- Job: keep splashed water, massage oil and dust (IP54) out of the joint between a connector panel and the painted cast base of a robot arm.
- Datum: the panel's centre.
- Panel: flat, 72 × 54 mm, corners of 6.5 mm radius, 3 mm aluminium.
- Base: a flat milled seat with a window of 52 × 36 mm, corner radius 7 mm. Wires and connector backs fill the window.
- Four M3 screws at ±30 and ±21 mm. Each passes a steel washer, 6 mm across and 0.5 mm thick, which lies between panel and seat and sets the gap.
- The panel comes off for service now and then.
- 300 a year; a pressing tool won't pay.

Four screws on a thin panel can't squeeze solid rubber evenly, so I use soft closed-cell silicone foam. It seals at low pressure and recovers when the panel comes off.

The sheet is 0.8 mm thick. The washers stop the panel at 0.5 mm, so the foam is squeezed by 0.3 / 0.8 = 38% whatever the fitter's torque, and the screws tighten on metal.

The outline follows the panel and the opening follows the base's window, which gives a sealing band 9 to 10 mm wide. The four holes are 6 mm, the washers' own size, so the foam holds the washers in place while the panel goes on. At the corners 2.8 mm of foam is left outside each hole and more inside, so the seal runs unbroken round the window.

It is cut by laser from sheet, with no tool to pay for.

CAD program (build123d, mm):

```python
"""Panel gasket."""

import math
from collections import namedtuple
from build123d import *

WASHER = {3: (3.2, 6, 0.5), 4: (4.3, 8, 0.5), 6: (6.4, 11, 1.6)}  # ISO 7092: bore, diameter, thickness
GASKET = 0.8
PANEL_SIZE = (72, 54)
PANEL_WINDOW = (52, 36)
PANEL_SCREWS = (60, 42)
Holes = namedtuple("Holes", "places d depth tap tap_depth ream cbore sink", defaults=(0, 0, False, None, 0))


def bevelled(profile):
    """The corners (r, z) of a profile; a third number is a chamfer at that corner."""
    corners = []
    for before, here, after in zip([profile[-1], *profile], profile, [*profile[1:], profile[0]]):
        for other in (before, after) if len(here) > 2 else (None,):
            share = here[2] / math.dist(here[:2], other[:2]) if other else 0
            corners.append(tuple(a + share * (b - a) for a, b in zip(here[:2], other or here)))
    return corners


def section(profile):
    """The half section of a round piece, to be revolved about z."""
    return Face(Wire.make_polygon([(r, 0, z) for r, z in bevelled(profile)]))


def spun(profile):
    return Solid.revolve(section(profile), 360, Axis.Z)


def drill(holes):
    """Cuts the holes in the piece that is being built. A counterbore (diameter, height) stands on its place."""
    for h in holes:
        r = (h.tap or h.d) / 2
        mouth = [(0, h.cbore[1]), (h.cbore[0] / 2, h.cbore[1]), (h.cbore[0] / 2, 0), (r, 0)] if h.cbore else [(0, 0), (r, 0)]
        if h.sink:
            mouth = [(0, 1), (h.sink / 2 + 1, 1), (r, r - h.sink / 2)]
        foot = [(r, -h.depth), (0, -h.depth)]
        if 0 < h.tap_depth < h.depth:
            foot = [(r, -h.tap_depth), (h.d / 2, -h.tap_depth), (h.d / 2, -h.depth), (0, -h.depth - 0.3 * h.d)]
        with Locations(*h.places):
            add(spun(mouth + foot), mode=Mode.SUBTRACT)


def washer_holes(places, m):
    return [Holes(places, WASHER[m][1], GASKET)]


def panel_screw_places(height):
    return [Pos(x * PANEL_SCREWS[0] / 2, y * PANEL_SCREWS[1] / 2, height) for x in (-1, 1) for y in (-1, 1)]


with BuildPart() as gasket:
    with BuildSketch():
        RectangleRounded(*PANEL_SIZE, 6.5)
        RectangleRounded(*PANEL_WINDOW, 7, mode=Mode.SUBTRACT)
    extrude(amount=GASKET)
    drill(washer_holes(panel_screw_places(GASKET), 3))

result = gasket.part
```
